A robot's caster hangs on an arm of three pieces, and you have the middle one. Its neighbours are weldable aluminium tubes, 75 mm outside. Coordinates are x left, y rearward, z up, from the ground under the drive axle.

The first tube comes from (707, 0, 365) and ends at your first node, (707, 445, 463). Your second node is (925, 680, 463), and from there the last tube runs straight back.

The caster pushes up with 1.24 kN at x 925, y 1,511, and ruts double that. A boom moves up and down past the arm; its nearest upright corner is at x 765, y 605, and a finger needs 25 mm between them. The arm stands in mud and spray. We build 30 robots a year.

Bending at the first node decides the wall: 1.24 kN × (1,511 − 445) mm = 1.32 kN m, or 2.64 in ruts. A 75 × 8 tube has 25.6 cm³, which gives 103 MPa. Metal beside a weld in 6061-T6 yields at about 110, so this is thin but holds. A 4 mm wall has 15.0 cm³ and would see 176 MPa. The sum counts the whole wall at the weld, so the welder must bevel both mitres, which the program leaves out, and weld them through: a weld only 5 mm deep has 18.1 cm³ and would see 146 MPa.

The neighbours end at the nodes, 320.5 mm apart, so I saw a straight piece with two mitres. The arm turns 44.3 degrees at the first node and 42.9 at the second, and each cut takes half. Because the first tube also climbs, the two cuts are turned 18 degrees to each other about the tube, and the saw stop must hold that angle.

The boom's corner passes 28.8 mm from the tube's side.

CAD program (build123d, mm):

```python
"""Arm knee."""

from functools import cache
from build123d import *

TRACK = 1850
TYRE_R = 365
TUBE_D = 75
ARM_WALL = 8
LEG_X = 790
WEB_T = 8
ARM_Z, ARM_ROOT_X, ARM_KNEES = 463, LEG_X - TUBE_D - WEB_T, (445, 680)  # the boom passes 28 off, where a finger needs 25 (ISO 13854)
CASTER_X = TRACK // 2
CASTER_Y = 1435
BRACKET_T = 5
GUSSET_Y = 26
X = Vector(1, 0, 0)
Z = Vector(0, 0, 1)


def level(z):
    return Plane.XY.offset(z)


def pipe(d, wall, length, start=None, end=None, corner=None):
    """A tube along Z from 0, square if it has a corner radius. start and end: the way that the neighbouring tube runs, if that end is mitred."""
    with BuildPart() as tube:
        with BuildSketch(level(-d * bool(start))):
            for inset, mode in ((0, Mode.ADD), (wall, Mode.SUBTRACT)):
                if corner:
                    RectangleRounded(d - 2 * inset, d - 2 * inset, corner - inset, mode=mode)
                else:
                    Circle(d / 2 - inset, mode=mode)
        extrude(amount=length + d * (bool(start) + bool(end)))
        if start:
            split(bisect_by=Plane((0, 0, 0), z_dir=Z + start), keep=Keep.TOP)
        if end:
            split(bisect_by=Plane((0, 0, length), z_dir=Z + end), keep=Keep.BOTTOM)
    return tube.part


ARM = [Vector(ARM_ROOT_X, 0, TYRE_R), Vector(ARM_ROOT_X, ARM_KNEES[0], ARM_Z), Vector(CASTER_X, ARM_KNEES[1], ARM_Z), Vector(CASTER_X, CASTER_Y + GUSSET_Y + BRACKET_T, ARM_Z)]
ARM_WAYS = [(b - a).normalized() for a, b in zip(ARM, ARM[1:])]
ARM_PLANES = [Plane(ARM[0], X, ARM_WAYS[0]), Plane(ARM[1], ARM_WAYS[1].cross(Z), ARM_WAYS[1]), Plane(ARM[2], X, ARM_WAYS[2])]


def arm_cuts(k):
    """Length of the arm's k-th tube, and the ways of its neighbours as it sees them."""
    plane = ARM_PLANES[k]
    return (ARM[k + 1] - ARM[k]).length, *(plane.to_local_coords(plane.origin + ARM_WAYS[n]) if 0 <= n < 3 else None for n in (k - 1, k + 1))


@cache
def make_arm_knee():
    """It runs along Z from the first node, which lies at 0; on the robot its -Y points up."""
    return pipe(TUBE_D, ARM_WALL, *arm_cuts(1))


result = make_arm_knee()
```
